Under a robotic mower, a removable cover closes the battery bay against wet grass and splashes and keeps a 0.55 kg pack from falling out. From the middle of the bay's mouth, the opening measures 134 mm across the mower and 43.8 mm along it. A foam sheet of 141.4 × 49.2 mm, 3 mm thick, lies over the mouth and should be squeezed by about a third. Six pilot holes for 3.5 mm thread-forming screws end level with the mouth: four at 75 mm to each side and 14 mm ahead and behind, and two on the centre line, 28.8 mm ahead and behind. A blade guard of 118 mm radius is centred 62 mm to the right and 147.5 mm ahead. The cover is opened only for service; 15,000 are made a year.

The squeeze should not depend on how hard someone drives the screws. Six stand-offs, 8 mm across and 2 mm high, meet the chassis and leave the 3 mm foam 2 mm of room. They sit just outside the foam's edge, so the sheet stays a plain rectangle.

The plate is 3 mm thick and 164 mm long. It is 51.4 mm wide over most of its length and swells to about 72 mm in the middle, only to reach the two centre screws. At its front it still clears the blade guard by about 4 mm.

Three long ribs and one cross rib, 3 mm high, stiffen the outside and leave the sealing face flat. PA6-GF30 is stiff and stands up to wet grass and knocks. Injection moulding forms plate, ribs, stand-offs and 4 mm screw holes without slides.

CAD program (CadQuery, mm):

```python
"""Battery hatch. Six stand-offs set the gasket's squeeze.

x points to the mower's right, y forward, z up; the middle of the bay's mouth lies at (0, 47.5, 0).
"""

import cadquery as cq

DRAFT = 1  # on bosses, ribs and hidden walls
CORE_DRAFT = 0.6  # in bores
BAY = (0, 47.5)
BAY_SIZE = (134, 43.8)
HATCH_SCREWS = [(x, BAY[1] + y) for x, y in ((-75, -14), (75, -14), (-75, 14), (75, 14), (0, -28.8), (0, 28.8))]

half = [(82, -25.7), (82, 25.7), (30, 25.7), (0, 37), (-30, 25.7)]
corners = [(way * x, way * y) for way in (1, -1) for x, y in half]
outline = (
    cq.Sketch()
    .polygon(corners + corners[:1])
    .vertices(cq.selectors.BoxSelector((-31, -26, -1), (31, 26, 1)))
    .fillet(20)
    .reset()
    .vertices(">Y or <Y")
    .fillet(12)
    .reset()
    .vertices(">X or <X")
    .fillet(6)
    .reset()
)

# plate
hatch = cq.Workplane("XY", origin=(*BAY, -2)).placeSketch(outline).extrude(-3, taper=DRAFT)

# stand-offs
hatch = hatch.union(
    cq.Workplane("XY", origin=(0, 0, -2)).pushPoints(HATCH_SCREWS).circle(8 / 2).extrude(2, taper=DRAFT)
)

# ribs
under = cq.Workplane("XY", origin=(*BAY, -5))
hatch = hatch.union(
    under.pushPoints([(0, y) for y in (-12, 0, 12)]).rect(BAY_SIZE[0], 1.8).extrude(-3, taper=DRAFT)
)
hatch = hatch.union(under.rect(1.8, 2 * 22).extrude(-3, taper=DRAFT))

# screw holes
hatch = hatch.cut(
    cq.Workplane("XY").pushPoints(HATCH_SCREWS).circle(4 / 2).extrude(-5, taper=CORE_DRAFT)
)

result = hatch
```
